Four of these, all interchangeable, carry the motors of a quadcopter, so 4,000 are needed a year. With x running outward from the frame's centre, the motor axis is at x = 119; the motor is up to 28 mm across, fixed by four M3 screws on circles of 16 to 19 mm, and should not be first to hit the ground. Two flat plates 6 mm apart clamp the inner end out to x = 43.8, with M3 screws at x = 0, shared by all four, and x = 38. Board screws pass at x = 21.6 (M3) and 14.1 (M2). Each arm has a quarter of the circle at the centre, and must draw out past either a 6 mm post at x = 32, 11.8 mm to one side, or a 5.7 mm screw head at x = 30, 11.7 mm to one side. Thrust is 15 N; a 300 N knock is hoped for. Nothing may reach past x = 160 or conduct.

The 6 mm gap sets the thickness, and the post limits the width: a 16 mm shank clears it by 0.8 mm. The arm is drilled and routed from 6 mm glass-epoxy laminate, which insulates, with the main fibres lengthwise.

At the x = 38 hole, 12.9 x 6 mm remains, or 77 mm³. Thrust gives 15 x 81/77 = 16 MPa. Phenolic laminate insulates too, but at 130 MPa an arm of it breaks under 124 N and misses the 300 N knock by 176 N. Glass-epoxy, at 340 MPa lengthwise, breaks at 340 x 77/81 = 323 N on the same lever, which meets the knock, for an arm about 40% heavier.

The root widens to a right-angled corner that fits between its neighbours. A right-angled tooth with 5 mm flanks on one flat enters a notch in the next arm, so the flats cannot slide. Its flanks run along and across the arm, which lets it slide home lengthwise. A 0.15 mm gap absorbs routing scatter.

Four radial slots, 3.2 mm wide, take both motor patterns. Beyond them, two horns and a middle tooth reach up to 21.7 mm past the axis, 7.7 mm ahead of the motor. Inside corners suit a 2 mm cutter.

The part in build123d (millimetres):

```python
"""Arm."""

import math
from build123d import *

WHEELBASE = 238
MOTOR_X = WHEELBASE / 2
ARM_T = 6  # glass-epoxy sheet, its main fibres along x
CLAMP_X = 38  # arm screw, from the centre
M3_CLEAR = 3.4
M3_CLOSE = 3.1  # in the arms and the belly plate, where the clamp screws also locate
M2_CLEAR = 2.2
LEAD_IN = 0.3  # chamfer of the screw hole at CLAMP_X; the routed outline is left square
M3_MOUTH, CLOSE_MOUTH, M2_MOUTH = (hole + 2 * LEAD_IN for hole in (M3_CLEAR, M3_CLOSE, M2_CLEAR))
STACK_LARGE = 30.5
STACK_SMALL = 20
STACK_SMALL_HOLE = 2.4
MOTOR_PATTERN = (16, 19)  # 16 x 16 and 16 x 19 M3 motor base, between opposite screws
MOTOR_SLOT_W, MOTOR_HOLE = 3.2, 8
EDGE_R = 1
CORNER_R = 1.5
TIGHT_R = 1.1  # the sharpest inside corners, rounded for a 2 mm cutter
ARM_W = 16
HUB_FLAT = 20.5  # half of the square that the four roots form
ROOT_GAP = 0.15  # between neighbouring roots, room for the scatter of two routed edges
KEY_X, KEY_FLANK = 5, 5  # a square tooth on one flat of each root lies in a notch of the next, so that the flats cannot slide
SHOULDER_X, SHOULDER_W = -17.3, 22
FLARE_X, FLARE_R, FLARE_ANGLE = -9.5, 30, 28
HORN_X, HORN_GAP, HORN_TIP_R = 21.6, 17, 0.3
NOTCH_X, TOOTH_X = 7, 23.5  # where the prongs' flanks meet, before rounding
ARM_CLAMP_HOLE = (CLAMP_X, 0)
ARM_LARGE_STACK_HOLE = (STACK_LARGE / math.sqrt(2), 0)
ARM_SMALL_STACK_HOLE = (STACK_SMALL / math.sqrt(2), 0)


def flipped(corners):
    return [(x, -y, r) for x, y, r in corners]


def facing(points, z):
    """Places for holes that are entered from the face at height z of a piece that lies on z = 0."""
    return [Location((x, y, z), (0 if z else 180, 0, 0)) for x, y in points]


corner, gap = HUB_FLAT / math.sqrt(2), ROOT_GAP / 2
near, far, point = KEY_X, KEY_X + KEY_FLANK, gap * math.sqrt(2)
shoulder, horn = MOTOR_X + SHOULDER_X, (MOTOR_X + HORN_X, HORN_GAP / 2)
# The tooth's flanks run along and across the arm, so that it slides home lengthwise; all four arms lie with the chamfer to the belly.
tooth = [(far + point - gap, far - gap, TIGHT_R), (near + gap, far - gap, TIGHT_R + ROOT_GAP), (near + gap, near + gap - point, TIGHT_R)]
socket = [(near + point - gap, gap - near, TIGHT_R + ROOT_GAP), (far + gap, gap - near, TIGHT_R), (far + gap, point - far - gap, TIGHT_R + ROOT_GAP)]
flank = [(corner + point / 2, corner - point / 2, CORNER_R), (2 * corner - ARM_W / 2, ARM_W / 2, CORNER_R), (shoulder, ARM_W / 2, TIGHT_R), (shoulder, SHOULDER_W / 2, EDGE_R / 2)]
root = flank[::-1] + tooth + [(point, 0, EDGE_R / 2)] + socket + flipped(flank)
with BuildPart() as arm:
    with BuildSketch() as plan:
        with BuildLine():
            flare = JernArc((MOTOR_X + FLARE_X, SHOULDER_W / 2), (1, 0), FLARE_R, FLARE_ANGLE)
            TangentArc(flare @ 1, horn, tangent=flare % 1)
            FilletPolyline(horn, (MOTOR_X + NOTCH_X, HORN_GAP / 2), (MOTOR_X + TOOTH_X, 0), radius=CORNER_R)
            mirror(about=Plane.XZ)
            FilletPolyline(flare @ 0, *[(x, y) for x, y, _ in root], (MOTOR_X + FLARE_X, -SHOULDER_W / 2), radius=[r for _, _, r in root])
        make_face()
        fillet(plan.vertices().sort_by(Axis.X)[-1], CORNER_R)
        fillet(plan.vertices().filter_by(lambda v: abs(v.X - horn[0]) < 0.01), HORN_TIP_R)
        Circle(M3_CLOSE / 2, mode=Mode.SUBTRACT)  # the four roots close round the centre screw
        with Locations((MOTOR_X, 0)):
            Circle(MOTOR_HOLE / 2, mode=Mode.SUBTRACT)
            with PolarLocations(sum(MOTOR_PATTERN) / 4, 4, start_angle=45):
                SlotCenterToCenter((MOTOR_PATTERN[1] - MOTOR_PATTERN[0]) / 2, MOTOR_SLOT_W, mode=Mode.SUBTRACT)
    extrude(amount=ARM_T)
    with Locations(*facing([ARM_CLAMP_HOLE], ARM_T)):
        CounterSinkHole(M3_CLOSE / 2, CLOSE_MOUTH / 2, counter_sink_angle=90)
    with Locations(ARM_LARGE_STACK_HOLE):
        Hole(M3_CLEAR / 2)
    with Locations(ARM_SMALL_STACK_HOLE):
        Hole(STACK_SMALL_HOLE / 2)

result = arm.part
```
